- Joins the two halves of a helicopter's tail fairing along the rear part of their top seam, so that they act as one closed shell.
- Datum: the axis of the tail tube; lengths are measured aft of the mast.
- Room along the seam: from 829 to 1,212 mm.
- Fairing: plastic, 1 mm thick, close to an ellipse in section. Its half width grows from 37 mm at the rear to 41 at the front, and the outside of its ridge from 37 to 42 mm above the axis.
- The left half may be joined for good. The right half must come off from outside with a screwdriver.
- Inside: the tube has a radius of 20 mm. Rings of 23 mm radius and 12 mm length sit on it at 885 and 1,160.
- Light air and handling loads. Wet.
- 300 a year.

The skin curves both along and across the seam, so a flat strip would pull it out of shape. Printing in PA12 powder gives the exact inner surface with no tooling, which suits 300 a year.

The strip is 24 mm wide, half on each side of the seam, and 1.3 mm thick, so it bends with the skin. It stands 0.1 mm off the skin for the adhesive that holds it in the left half. It runs from 830 to 1,204 mm.

A screw can't hold in 1.3 mm. Three round bosses, 7 mm across, therefore stand inward on the right side, 7 mm from the seam. Each is square to the skin, so the screw head sits flat. Their 2.3 mm pilot holes take 2.9 mm tapping screws. The outer two are 25 mm from the ends and the third is midway, which keeps all of them clear of the rings on the tube.

The model, in CadQuery:

```python
"""Rear ridge strip. x points forward from the mast, so places aft of it are negative; y points left, and z up from the ground, with the tail tube's axis at z = 472."""

import math
from functools import cache
import cadquery as cq

Z = cq.Vector(0, 0, 1)


def tan(degrees):
    return math.tan(math.radians(degrees))


SKIN = 1.0
SKIRT = 3
SEAM_DRAFT = 4
FAIRING_ROWS = [
    (-1372, 3, 464, 469, 474, 2, 2), (-1366, 16, 450, 469, 488, 2, 2), (-1352, 28, 439, 469, 499, 2.1, 2.1),
    (-1330, 34, 434, 470, 504, 2.2, 2.2), (-1280, 36, 433, 470, 507, 2.3, 2.3), (-1200, 37, 432, 470, 509, 2.3, 2.3),
    (-1100, 38, 428, 470, 510, 2.2, 2.2), (-885, 40, 426, 469, 513, 2.2, 2.1), (-756, 42, 418, 466, 515, 2.1, 2.1),
    (-626, 47, 405, 461, 517, 2.1, 2), (-500, 55, 382, 453, 519, 2.1, 2), (-410, 63, 360, 445, 520, 2.2, 2.1),
    (-315, 72, 331, 434, 522, 2.4, 2.2), (-230, 78, 318, 426, 524, 2.6, 2.3), (-120, 81, 310, 420, 526, 2.6, 2.4)]
FAIRING_STRIPS = {"Front ridge strip": (-829, -455, Z), "Rear ridge strip": (-1204, -830, Z),
                  "Front belly strip": (-869, -495, -Z), "Rear belly strip": (-1204, -900, -Z)}  # from, to, the seam that each lies behind
FAIRING_STRIP_W, FAIRING_STRIP_T, SEAM_SCREW_Y, SEAM_SCREW_END, GLUE_GAP = 24, 1.3, 7, 25, 0.1
TAPPING_CORE = 2.3  # for ST2.9 in plastics
TAIL_Z = 472


def faired(rows, count):
    """Rows at even steps on curves that pass through the given ones without overshoot."""
    steps = [math.hypot(b[0] - a[0], 2 * max(abs(b[i] - a[i]) for i in (1, 2, 4))) ** 0.7 for a, b in zip(rows, rows[1:])]
    rates = [[(v - u) / h for u, v in zip(a, b)] for a, b, h in zip(rows, rows[1:], steps)]
    slopes = [rates[0], *([2 * p * q / (p + q) if p * q > 0 else 0 for p, q in zip(a, b)] for a, b in zip(rates, rates[1:])), rates[-1]]
    out = []
    for i in range(count):
        s, k = i * sum(steps) / (count - 1), 0
        while k < len(steps) - 1 and s > steps[k]:
            s, k = s - steps[k], k + 1
        t, h = s / steps[k], steps[k]
        out.append([(1 + 2 * t) * (1 - t) ** 2 * a + t * (1 - t) ** 2 * h * p + t * t * (3 - 2 * t) * b + t * t * (t - 1) * h * q
                    for a, b, p, q in zip(rows[k], rows[k + 1], slopes[k], slopes[k + 1])])
    return out


def rib(row, skirt, half_count):
    """Points of the left half of a section, from its low edge to its high one."""
    x, half, low, mid, high, full_below, full_above = row
    points = []
    for k in range(-half_count, half_count + 1):
        angle = math.pi / 2 * (abs(k) / half_count)
        rise, n = (high - mid, full_above) if k > 0 else (low - mid, full_below)
        across, up = abs(math.cos(angle)), math.sin(angle)
        r = (across ** n + up ** n) ** (-1 / n)
        y = (half + skirt) * r * across
        z = mid + (rise - math.copysign(y * tan(SEAM_DRAFT), rise)) * r * up
        points.append(cq.Vector(x, y - skirt, z))
    return points


def hull(rows, wall=0.0, skirt=0, stations=36, half_count=8):
    """A smooth body along X, set in by wall: its left half if it has a skirt, else the whole."""
    ribs = [rib(row, skirt, half_count) for row in faired(rows, stations)]
    last, wires = 2 * half_count, []
    for i, points in enumerate(ribs):
        before, after, moved = ribs[max(i - 1, 0)], ribs[min(i + 1, stations - 1)], []
        for k, p in enumerate(points):
            around = points[k + 1] - points[k - 1] if 0 < k < last else cq.Vector(0, -1 if k else 1, 0)
            q = p + (after[k] - before[k]).cross(around).normalized() * wall
            moved.append(cq.Vector({0: p.x + wall, stations - 1: p.x - wall}.get(i, q.x), q.y, q.z))
        side = cq.Edge.makeSpline(moved, parameters=list(range(last + 1)))
        back = [cq.Vector(p.x, -p.y, p.z) for p in moved[::-1]]
        wires.append(cq.Wire.assembleEdges([
            side, cq.Edge.makeLine(moved[-1], moved[0]) if skirt else cq.Edge.makeSpline(back, parameters=list(range(last + 1)))]))
    return cq.Solid.makeLoft(wires)


@cache
def fairing_hull(wall):
    return hull(FAIRING_ROWS, wall, SKIRT, stations=56)


def seam_screws(strip):
    """Three places beside the seam, square to the skin of the right half."""
    x0, x1, up = FAIRING_STRIPS[strip]
    body = fairing_hull(0)
    skin = max(body.Faces(), key=lambda f: f.Area())
    places = []
    for x in (x0 + SEAM_SCREW_END, (x0 + x1) / 2, x1 - SEAM_SCREW_END):
        start = cq.Vector(x, SEAM_SCREW_Y, TAIL_Z)
        at = cq.Edge.makeLine(start, start + up * 150).intersect(body).Edges()[0].endPoint()
        way = skin.normalAt(at)
        places.append(cq.Plane(origin=(at.x, -at.y, at.z), normal=(way.x, -way.y, way.z)))
    return places


name = "Rear ridge strip"

x0, x1, up = FAIRING_STRIPS[name]
screws = seam_screws(name)
strip = (
    cq.Workplane("XY", origin=cq.Vector((x0 + x1) / 2, FAIRING_STRIP_W / 4, TAIL_Z) + up * 75)
    .box(x1 - x0, FAIRING_STRIP_W / 2, 150)
    .intersect(cq.Workplane(obj=fairing_hull(SKIN + GLUE_GAP)))
    .cut(cq.Workplane(obj=fairing_hull(SKIN + GLUE_GAP + FAIRING_STRIP_T)))
    .mirror("XZ", union=True)
)
for place in screws:
    strip = strip.union(cq.Workplane(place).workplane(offset=-5.8 - 8 / 2).circle(3.5).extrude(8))
    strip = strip.cut(cq.Workplane(place).workplane(offset=-5.8 - 12 / 2).circle(TAPPING_CORE / 2).extrude(12))

result = strip
```
